Two compound gears of a servo turn on one fixed pin, held at both ends in an aluminium case. Design that pin; 3,000 a year.

Measure from the floor of the rear hole. That hole's mouth is at 3.2 mm. The front hole runs from 9.93 to 12.1 mm.

- The small gear sits from 3.35 to 5.32 mm. Its tooth roots are 1.65 mm across, and it needs a rim of at least 0.3 mm.
- The large gear sits from 5.35 to 9.75 mm, with roots 2.55 mm across.
- A wheel 6.9 mm across, on an axis 4.35 mm away, is lowered past the pin's front end at assembly.

At stall the large gear puts 65 N on the pin at 6.15 mm and 142 N at 8.45 mm, in the same direction. Both gears run in grease. The holes' diameters are yours to set.

No single diameter serves both gears. The small one's rim allows a 1 mm pin. But fixed at both ends, a 1 mm pin would see about 175 N·mm at the front hole, or 1,790 MPa. So the pin is stepped: 1 mm at the rear, 1.5 mm at the front, where the stress drops to about 210 / 0.331 = 630 MPa, though the stiffer end draws more of the bending.

An R0.8 blend joins the two between 5.35 and 5.93 mm. It lies inside the large gear's bore, clear of the small gear, and still leaves 3.8 mm of full diameter for the large one to run on. The thick end passes the neighbouring wheel by 4.35 - 3.45 - 0.75 = 0.15 mm.

The pin is 12 mm long, so 0.1 mm stays free in the front hole. It is cut from 100Cr6 wire, hardened through, then ground on both diameters and the blend in one set-up, which keeps them in line. Chamfers of 0.1 mm start the ends in their holes. These are reamed to 0.99 mm at the rear and 1.49 mm at the front, so both ends are pressed in by 0.01 mm and held fixed, as the sums assume.

The part in CadQuery (millimetres):

```python
"""Gear pin. The small gear (gear 2) runs on its thin end and the large one (gear 4) on its thick end; the blend between them lies inside the large gear's bore.
The pin's rear end, on the floor of the rear hole, is z = 0. The levels below count from the servo's rear face, 6.8 mm behind it."""

from math import acos, sin
import cadquery as cq

FLOOR_LEVEL = 9
FAST_FACE = 0.7
WHEEL_GAP = 0.3
SHIM_THICK = 0.15
SECOND_PIN_D, SECOND_PIN_LONG, SECOND_PIN_LEVEL = 1, 12, 6.8  # its thin end leaves a rim under the small gear's teeth
THICK_END_D = 1.5
THICK_END_BLEND = 0.8
PIN_CHAMFER = 0.1
GEAR_1_LEVEL = FLOOR_LEVEL + SHIM_THICK
GEAR_4_LEVEL = GEAR_1_LEVEL + 3 * (FAST_FACE + WHEEL_GAP)

thin, thick = SECOND_PIN_D / 2, THICK_END_D / 2
blend_start = GEAR_4_LEVEL - SECOND_PIN_LEVEL
blend_end = blend_start + THICK_END_BLEND * sin(acos(1 - (thick - thin) / THICK_END_BLEND))

result = (
    cq.Workplane("XZ")
    .lineTo(thin, 0)
    .lineTo(thin, blend_start)
    .tangentArcPoint((thick, blend_end), relative=False)
    .lineTo(thick, SECOND_PIN_LONG)
    .lineTo(0, SECOND_PIN_LONG)
    .close()
    .revolve(360, (0, 0, 0), (0, 1, 0))
    .faces("|Z")
    .edges()
    .chamfer(PIN_CHAMFER)
)
```
